Floor of a delivery drone's centre frame, 40 a year. Datum: craft axis, x aft, mm.

- Arms at 55°, 180°, 305°: M4 at radii 166 and 246, 14.5 either side.
- Landing gear, M4: (-139.5, ±108), (-104.5, ±108), (104.5, ±96), (139.5, ±96).
- Spacers and brackets, M4: (186, ±24), (172, ±24), (-231, ±39), (-218, ±39).
- Circuit board, M3: (-83, ±72), (-74, ±35), (2, ±70), (58, ±27).
- Parcel release, M4 from below after the frame is closed: (±93, ±33), (±151, ±33).
- Button, 16 mm: (-5, -88). Grommets for 20 mm holes: (-192, -52), (172, ±60).
- Hands and plugs reach in around (-48, 0), (43, 0), (43, ±88).

Each arm's thrust stretches the plate with up to 2.1 kN. A cover surrounds it: 179 from the axis at 117.5° and 242.5°, 202 at 0°, 263 at the arms.

The plate works in tension, so it can be thin. I take 1.5 mm 7075. An arm's 2.1 kN spreads over four M4 screws, 525 N each, and bears on the hole with 525 / (4 × 1.5) = 88 MPa. That is low for this alloy. In the open sheet the stress is below 10 MPa.

Every feature is a through cut in flat sheet, so laser cutting makes it without tooling.

The outline is a triangle with cut-off tips. It ends 258 mm out at the arms and keeps a few millimetres inside the cover, with corners rounded to 10 mm.

The release is screwed on when nobody can hold a nut above the plate. Its eight holes are therefore 5.4 mm, for pressed-in M4 clinch nuts. These must be the hardened kind, for hard sheet: ordinary ones don't bite into 7075-T6, and would spin under the screw. The other M4 holes are 4.5 mm and the M3 holes 3.4 mm. Four 42 mm ports let fingers and plugs through to the board.

The part in build123d (millimetres):

```python
"""Lower plate."""

import math
from build123d import *

CLEAR = {2: 2.4, 2.5: 2.9, 3: 3.4, 4: 4.5, 5: 5.5, 6: 6.2, 8: 8.4}  # clearance holes


def polar(radius, angle):
    return radius * math.cos(math.radians(angle)), radius * math.sin(math.radians(angle))


def turned(angle, x, y):
    c, s = polar(1, angle)
    return x * c - y * s, x * s + y * c


def both_sides(*points):
    return [(x, side * y) for x, y in points for side in (-1, 1)]


ARM_ANGLES = (180, 305, 55)  # arms A, B, C
PLATE_T = 1.5
PLATE_END, PLATE_INSET = 258, 8
BELLY_HOLE_D, FRONT_PORT, REAR_PORT = 42, (-48, 0), (43, 0)
BELLY_HOLES = [FRONT_PORT, REAR_PORT, *both_sides((REAR_PORT[0], 88))]
CLAMP_R = (166, 246)
CLAMP_SCREW_Y = 14.5
GROMMET_HOLE = 20
CLINCH_HOLE = 5.4  # self-clinching nut M4
NOSE_PORT = (-192, -52)
COAX_PORTS = both_sides((172, 60))
CANOPY_CORNER = (246, 76)
BEVEL = (23, 29)
CHANNEL_DEPTH, CHANNEL_RIM, CHANNEL_SLOPE = 4, 8, 9
LEG_X = 122
LEG_BOLT = 17.5
LEG_CLAMPS = both_sides((-LEG_X, 108), (LEG_X, 96))
SPACERS = [(x + side * LEG_BOLT, y) for x, y in LEG_CLAMPS for side in (-1, 1)]
HOOK_X = LEG_X
CHEEK_BOLTS = [(-29, 33), (29, 33)]
FRONT_BOLTS, REAR_BOLTS, REAR_SPACERS = both_sides((-231, 39), (-218, 39)), both_sides((172, 24)), both_sides((186, 24))
BUTTON_AT, BUTTON_M = (-5, -88), 16
POWER_POSTS = both_sides((-83, 72), (-74, 35), (2, 70), (58, 27))


def circles(*groups, z=0):
    """Circles from groups of (diameter, places)."""
    with BuildSketch(Plane.XY.offset(z)) as holes:
        for d, places in groups:
            with Locations(*places):
                Circle(d / 2)
    return holes.sketch


def flanks():
    """Direction and distance from the centre of the canopy's flat side after each arm."""
    halves = [(b - a) % 360 / 2 for a, b in zip(ARM_ANGLES, ARM_ANGLES[1:] + ARM_ANGLES[:1])]
    return [(a + half, turned(-half, *CANOPY_CORNER)[0]) for a, half in zip(ARM_ANGLES, halves)]


def body_plan(end, side_inset, rear_inset, channel=False):
    """Corners of the three-sided plan: bevelled ends at that radius, flanks set in from the canopy's rim."""
    points, shoulder = [], end - BEVEL[0]
    for k, angle in enumerate(ARM_ANGLES):
        for side, (normal, distance) in ((-1, flanks()[k - 1]), (1, flanks()[k])):
            c, s = polar(1, normal - angle)
            wide = (distance - (side_inset if normal % 360 else rear_inset) - shoulder * c) / abs(s)
            rim = wide - BEVEL[1]
            half = [(end, rim), (shoulder, wide)]
            if channel:
                half = [(end - CHANNEL_DEPTH, rim - CHANNEL_RIM - CHANNEL_SLOPE), (end, rim - CHANNEL_RIM), *half]
            points += [turned(angle, x, side * y) for x, y in half[::side]]
    return points


def on_arms(*points):
    return [turned(angle, *point) for angle in ARM_ANGLES for point in points]


def shifted(points, x, y=0):
    return [(px + x, py + y) for px, py in points]


CLAMP_SCREWS = on_arms(*both_sides(*[(r, CLAMP_SCREW_Y) for r in CLAMP_R]))
CHEEK_NUTS = both_sides(*shifted(CHEEK_BOLTS, -HOOK_X), *shifted(CHEEK_BOLTS, HOOK_X))


def plate_outline():
    with BuildSketch() as outline:
        Polygon(*body_plan(PLATE_END, PLATE_INSET, PLATE_INSET), align=None)
        fillet(outline.vertices(), 10)
    return outline.sketch


with BuildPart() as plate:
    extrude(plate_outline(), PLATE_T)
    screws = CLAMP_SCREWS + SPACERS + REAR_SPACERS + FRONT_BOLTS + REAR_BOLTS
    extrude(circles((CLEAR[4], screws), (CLEAR[3], POWER_POSTS), (CLINCH_HOLE, CHEEK_NUTS)), PLATE_T, mode=Mode.SUBTRACT)
    ports = circles((BELLY_HOLE_D, BELLY_HOLES), (GROMMET_HOLE, [NOSE_PORT, *COAX_PORTS]), (BUTTON_M + 0.3, [BUTTON_AT]))
    extrude(ports, PLATE_T, mode=Mode.SUBTRACT)

result = plate.part
```
